This is the headsail of a 2.5 m robotic sloop, which nobody can tend at sea; it should have at least 1 m² and carry 150 N from its sheet. Measure aft and up from the pivot of its boom, in mm. The forestay rises from there, leaning 16° aft, and the sail runs on it with six sliding hanks that hold the cloth 6 mm behind the wire. Lugs on the boom take M4 screws through eyelets at (48, 42) and (740, 42). Three-ply patches, 0.9 mm thick, are sewn on the sail's three corners, and a tape along its luff; these are separate pieces. The halyard comes from (901, 3143). Behind the sail, the mast's front is at 950, and a lamp reaches forward to 888 between heights 2140 and 2225. It must stand sun and salt for weeks without flogging itself to pieces. Build one a year.

With no crew to tend it, the sail should have little that can break, so I leave out battens. A straight or rounded leech would then flutter; this one is hollowed by 49 mm. That also keeps it over 50 mm ahead of the lamp.

The luff runs parallel to the stay, 6 mm behind it, from a height of 96 up to 3040; below that it drops nearly straight to the foot at (30, 20). The head is 38 mm wide. Its eyelet hole at (890, 2995) leaves about 150 mm for the halyard to draw the luff tight. The foot lies 20 mm above the boom's axis. All this gives about 1.1 m².

It is one flat panel of 0.3 mm polyester sailcloth. Laser cutting seals the edges and makes the three 6 mm eyelet holes. The eyelets are set through cloth and patches together, 1.2 mm thick, since they could tear out of a single ply. A flat panel gets its camber only from slack and stretch, which costs some drive but saves shaped seams.

The model, in CadQuery:

```python
"""Jib."""

import cadquery as cq

BAND_EYE = 42
CLOTH = 0.3
EYELET_D = 6
JIB_TACK = 48
JIB_CLEW = 740
JIB_LUFF, JIB_LEECH, JIB_FOOT = [(34, 96), (878, 3040)], [(916, 3040), (790, 1503), (765, 20)], (30, 20)  # the luff lies 6 behind the stay, which is on the pivot's axis
JIB_EYES = [(JIB_TACK, BAND_EYE), (JIB_CLEW, BAND_EYE), (890, 2995)]

sail = (
    cq.Workplane("XY")
    .moveTo(*JIB_LEECH[0])
    .threePointArc(*JIB_LEECH[1:])
    .lineTo(*JIB_FOOT)
    .lineTo(*JIB_LUFF[0])
    .lineTo(*JIB_LUFF[1])
    .close()
    .extrude(CLOTH)
)
eyes = cq.Workplane("XY").pushPoints(JIB_EYES).circle(EYELET_D / 2).extrude(CLOTH)

result = sail.cut(eyes)
```
